Soldered leads under a power supply's circuit board come close to the earthed steel floor of its case, and the gap needs a second barrier.

- Insulation to the case: 1,500 V DC.
- The floor is flat for 37.2 mm to each side of its middle and starts at the output end, y 0. An opening for the fan begins at y 257.5.
- The board is 71 mm wide. Its underside lies 3 mm above the floor, and screw heads reach down to 1.35 mm above it.
- Seven standoffs, 4.2 mm in diameter, rise from the floor at x/y -31.2/6, -31.2/118, -31.2/227, 31.2/6, 31.2/122, 31.2/192 and 28/254.
- Past y 257 the board has only low-voltage parts.
- It must be flame-retardant and stay in place when the unit is handled.

Film is enough here, because the barrier carries no load. Polycarbonate 0.25 mm thick, grade V0, withstands several kilovolts and leaves 1.1 mm below the lowest screw heads. An adhesive back fixes it to the floor, and a steel-rule die cuts it.

The sheet is 74 mm wide, so it reaches 1.5 mm past the board on each side and still ends 0.2 mm short of the floor's bends, where it would lift. It runs from y 0.8 to 257.3, just short of the fan's opening.

The seven holes are 5 mm, which leaves 0.4 mm round each standoff: enough to lay the film by hand, with the standoffs as locators. The hole at y 254 leaves a web of only 0.8 mm to the end. That strip is weak until it is stuck down, and I accept it because a plain rectangle has to end before the fan's opening.

The part in OpenSCAD (millimetres):

```openscad
// Liner.

$fn = 96;

mount_x = 31.2;
mounts = [
    for (y = [6, 118, 227]) [-mount_x, y],
    for (y = [6, 122, 192]) [mount_x, y],
    [28, 254]
];  // seven
liner_t = 0.25;
liner_side = 37;
liner_front = 0.8;
liner_end = 257.3;
liner_hole = 5;

module liner() {
    linear_extrude(height = liner_t)
        difference() {
            translate([-liner_side, liner_front])
                square([2 * liner_side, liner_end - liner_front]);
            for (p = mounts)
                translate(p)
                    circle(d = liner_hole);
        }
}

liner();
```
